Design the wall of a table-top feeding arm's box, with the root of its bowl beam. Datum: arm axis x = y = 0, table z = 0, beam toward -y.
- Floor and lid: meet it at z 5.6 and 80; 162 mm square, corners R16. Their lips, 102 mm long at the middle of each side, stand 3.6 mm inside, out to ±79.25. Lid screws M4 on 140 x 140, floor screws M3 on 151 x 114.
- Next beam piece: butts at y -147.5, section 35 wide, z 5.6 to 38. Its spigot is 31.4 wide, z 8 to 36.2, 28 long, screwed from below at mid-length. A hand may lean on the piece with 100 N; feet at the bowl, the nearest at y -230, prop it.
- Left wall (-x), z 39.5: keyed 22 mm stop button at y 6.5, slapped with 150 N; 19 mm button at y 47; USB-C socket 16.7 x 8.2, screws 26 apart, at y -29.
- Rear wall: M12 and M6 sockets at x -28 and -6, z 62; 40 mm fan at x 35, z 36.

Keep it light. Bed 250 x 210 mm; 20 a year.

At 20 a year I print it in PLA, upright. Box and beam root in one piece are 228.5 mm long and fit the bed along the beam.

Low mass sets the walls at 1.6 mm, and ribs go only where load arrives. Two ribs, 11 mm deep, flank the stop button. They end in feet 22 mm long, which spread the slap along the wall toward the lips of floor and lid. Two more ribs stand behind the beam's sides, and a 7 mm fillet blends beam into wall.

The lid's inserts sit in corner bosses that hang on slopes, so they print without support. The floor's inserts sit in short bosses on the side walls.

The beam is hollow: its 31.8 mm wide bore is the socket, with 0.2 mm a side round the spigot. The stop's hole has a keyway, which takes the twist that releases the button. A pad thickens the wall to 8 mm at the USB socket, which gives its screws something to bite. Slots in the right wall let out the fan's air.

The model, in CadQuery:

```python
"""Shell. Its beam points along +x, the long way of the printer's bed."""

import math
import cadquery as cq

PUSH = 0.15  # play on each side
EDGE = 0.4
M3_HOLE = 3.4
M3_INSERT, M4_INSERT = (4, 4), (5, 6)  # hole and length; the knurl that melts into the hole's wall is 0.5 larger
PILOT_25 = 2
BOX, BOX_R = 162, 16
SHELL_Z = 5.6
LID_Z = 80
CORNER_PITCH = 140
WALL = 1.6
LIP_H = 3.6
POST_D, POST_H = 10, 11  # bosses for the lid's screws
FLOOR_PITCH = (151, 114)
FLOOR_BOSS = 8
WALL_RIB = 11
WALL_RIB_T = 2
RIB_FOOT, RIB_FOOT_L = 3.5, 22  # the stop button's ribs end in feet, which spread a slap along the wall and the lips
CONTROL_Z, STOP_Y, BUTTON_Y, PORT_Y = 39.5, 6.5, 47, -29
STOP_HOLE, BUTTON_HOLE = 22.3, 19.4
STOP_KEY, STOP_KEYWAY = 3.2, 24.1  # keyway to IEC 60947-5-1
PORT_W = 17
PORT_H = 8.5
PORT_DEEP = 8
PORT_PAD = (32, 12)
PORT_PITCH = 26
REAR_Z, DC_X, JACK_X, DC_HOLE, JACK_HOLE = 62, -28, -6, 12.4, 6.4  # rear sockets
FAN_X, FAN_Z = 35, 36
VENT_W, VENT_PITCH, VENT_H, VENT_Y, VENTS = 3, 5, 26, -25, 9
BEAM_W, BEAM_TOP, BEAM_R, BEAM_BLEND = 35, 38, 8, 7
SEAM_Y = -147.5
BORE_Z = 7.8
SPIGOT_L = 28
STOP_NUT = 29
DC_FLATS = 11
FAN_PITCH = 32
FAN_BORE = 37.4
INSIDE = BOX / 2 - WALL


def across(x, y, z):
    """A workplane at y, with x to the right and z up; it faces -y."""
    return cq.Workplane("XZ", origin=(x, y, z))


def rounded_block(size, radius):
    """A square block with round corners, as high as the shell."""
    return (
        cq.Workplane("XY", origin=(0, 0, SHELL_Z))
        .box(size, size, LID_Z - SHELL_Z, centered=(True, True, False))
        .edges("|Z")
        .fillet(radius)
    )


def beam_outline(y, less=0.0, bottom=SHELL_Z):
    """The beam's section at y, smaller by less at the sides and the top."""
    side, top, r = BEAM_W / 2 - less, BEAM_TOP - less, BEAM_R - less
    return (
        across(0, y, 0)
        .moveTo(-side, bottom)
        .lineTo(side, bottom)
        .lineTo(side, top - r)
        .tangentArcPoint((-r, r))
        .lineTo(r - side, top)
        .tangentArcPoint((-r, -r))
        .close()
    )


def bore_outline(y, less=0.0):
    return beam_outline(y, WALL + less, BORE_Z + less)


def corner_boss():
    """It hangs in a corner of the shell, on a slope that prints; x runs along the diagonal."""
    reach = BOX_R - 0.9 * WALL - (BOX_R - (BOX - CORNER_PITCH) / 2) * math.sqrt(2)
    r = POST_D / 2
    depth = POST_H + r + reach
    slope = (
        cq.Workplane("XZ")
        .polyline([(-POST_H - r, 0), (reach, 0), (reach, -depth)])
        .close()
        .extrude(POST_D, both=True)
    )
    return (
        cq.Workplane("XY")
        .moveTo(reach, -r)
        .lineTo(0, -r)
        .threePointArc((-r, 0), (0, r))
        .lineTo(reach, r)
        .close()
        .extrude(-depth)
        .intersect(slope)
    )


def wall_rib(feet=False):
    """It stands on a wall at x = 0, clear of the lips."""
    low, high = SHELL_Z + LIP_H + 1, LID_Z - LIP_H - 1
    rib = (
        cq.Workplane("XZ")
        .polyline([(0, low), (WALL_RIB, low + WALL_RIB), (WALL_RIB, high - WALL_RIB), (0, high)])
        .close()
        .extrude(WALL_RIB_T / 2, both=True)
    )
    if feet:  # their flanks slope like the rib's ends, so that they print
        for z in (low, high - 2 * RIB_FOOT):
            rib = rib.union(
                cq.Workplane("XZ")
                .polyline([(0, z), (RIB_FOOT, z + RIB_FOOT), (0, z + 2 * RIB_FOOT)])
                .close()
                .extrude(RIB_FOOT_L / 2, both=True)
            )
    return rib


shell = (
    rounded_block(BOX, BOX_R)
    .union(beam_outline(-BOX / 2).extrude(-SEAM_Y - BOX / 2))
    .edges(
        cq.selectors.BoxSelector(
            (-BEAM_W, -BOX / 2 - 0.01, SHELL_Z + 1), (BEAM_W, -BOX / 2 + 0.01, BEAM_TOP + 1)
        )
    )
    .fillet(BEAM_BLEND)
    .faces("<Y")
    .edges()
    .chamfer(EDGE)
    .cut(rounded_block(2 * INSIDE, BOX_R - WALL))
)

# bosses for the inserts of lid and floor, and ribs beside stop button and beam
post = corner_boss().translate((CORNER_PITCH / math.sqrt(2), 0, LID_Z))
for angle in (45, 135, 225, 315):
    shell = shell.union(post.rotate((0, 0, 0), (0, 0, 1), angle))
shell = shell.cut(
    cq.Workplane("XY", origin=(0, 0, LID_Z))
    .rarray(CORNER_PITCH, CORNER_PITCH, 2, 2)
    .circle(M4_INSERT[0] / 2)
    .extrude(-M4_INSERT[1] - 3)
)
floor_bosses = (
    cq.Workplane("XY", origin=(0, 0, SHELL_Z))
    .rarray(2 * INSIDE, FLOOR_PITCH[1], 2, 2)
    .slot2D(2 * INSIDE - FLOOR_PITCH[0] + FLOOR_BOSS, FLOOR_BOSS)
    .extrude(M3_INSERT[1] + 2)
    .intersect(cq.Workplane("XY").box(BOX - WALL, BOX - WALL, 2 * LID_Z))
)
floor_holes = (
    cq.Workplane("XY", origin=(0, 0, SHELL_Z))
    .rarray(*FLOOR_PITCH, 2, 2)
    .circle(M3_INSERT[0] / 2)
    .extrude(M3_INSERT[1] + 2)
)
shell = shell.union(floor_bosses).cut(floor_holes)
for side in (-1, 1):
    shell = shell.union(
        wall_rib(feet=True).translate((-INSIDE, STOP_Y + side * (STOP_NUT / 2 + 3), 0))
    )
    shell = shell.union(
        wall_rib().rotate((0, 0, 0), (0, 0, 1), 90).translate((side * BEAM_W / 2, -INSIDE, 0))
    )

# socket for the beam extension
shell = shell.cut(bore_outline(SEAM_Y).extrude(SEAM_Y + INSIDE))
shell = shell.cut(
    cq.Workplane(
        obj=cq.Solid.makeLoft([bore_outline(SEAM_Y, -EDGE).val(), bore_outline(SEAM_Y + EDGE).val()])
    )
)
shell = shell.cut(
    cq.Workplane("XY", origin=(0, SEAM_Y + SPIGOT_L / 2, SHELL_Z))
    .circle(M3_HOLE / 2)
    .extrude(BORE_Z - SHELL_Z)
)

# left wall: two buttons and the 5 V port, with a pad for its socket
face, low, high = PORT_DEEP - BOX / 2, CONTROL_Z - PORT_PAD[1] / 2, CONTROL_Z + PORT_PAD[1] / 2
pad = (
    across(0, PORT_Y, 0)
    .polyline([(-INSIDE, low + WALL - PORT_DEEP), (face, low), (face, high), (-INSIDE, high)])
    .close()
    .extrude(PORT_PAD[0] / 2, both=True)
)
port = cq.Workplane("YZ", origin=(face, PORT_Y, CONTROL_Z)).rect(PORT_W, PORT_H).extrude(-PORT_DEEP)
port_screws = (
    cq.Workplane("YZ", origin=(face, PORT_Y, CONTROL_Z))
    .rarray(PORT_PITCH, 1, 2, 1)
    .circle(PILOT_25 / 2)
    .extrude(-(PORT_DEEP - 1.2))
)
shell = shell.union(pad).cut(port).cut(port_screws)
for y, hole in ((STOP_Y, STOP_HOLE), (BUTTON_Y, BUTTON_HOLE)):
    shell = shell.cut(
        cq.Workplane("YZ", origin=(-BOX / 2, y, CONTROL_Z)).circle(hole / 2).extrude(WALL)
    )
# the keyway takes the twist that releases the button
key_reach = STOP_KEYWAY - STOP_HOLE / 2
shell = shell.cut(
    cq.Workplane("YZ", origin=(-BOX / 2, STOP_Y, CONTROL_Z))
    .center(0, key_reach / 2)
    .rect(STOP_KEY, key_reach)
    .extrude(WALL)
)

# rear wall: 9 V socket, harness stop socket and fan grille
grille = (
    across(FAN_X, BOX / 2, FAN_Z)
    .rarray(VENT_PITCH, 1, 7, 1)
    .rect(VENT_W, 2 * FAN_BORE)
    .extrude(WALL)
    .intersect(across(FAN_X, BOX / 2, FAN_Z).circle(FAN_BORE / 2).extrude(WALL))
)
fan_screws = (
    across(FAN_X, BOX / 2, FAN_Z)
    .rarray(FAN_PITCH, FAN_PITCH, 2, 2)
    .circle(M3_HOLE / 2)
    .extrude(WALL)
)
dc_socket = (
    across(DC_X, BOX / 2, REAR_Z)
    .circle(DC_HOLE / 2)
    .extrude(WALL)
    .intersect(
        across(DC_X, BOX / 2, REAR_Z).rect(2 * DC_HOLE, DC_FLATS + 2 * PUSH).extrude(WALL)
    )
)
jack = across(JACK_X, BOX / 2, REAR_Z).circle(JACK_HOLE / 2).extrude(WALL)
shell = shell.cut(grille).cut(fan_screws).cut(dc_socket).cut(jack)

# right wall: air outlet
shell = shell.cut(
    cq.Workplane("YZ", origin=(INSIDE, VENT_Y, FAN_Z))
    .rarray(VENT_PITCH, 1, VENTS, 1)
    .slot2D(VENT_H, VENT_W, 90)
    .extrude(WALL)
)

result = shell.rotate((0, 0, 0), (0, 0, 1), 90)
```
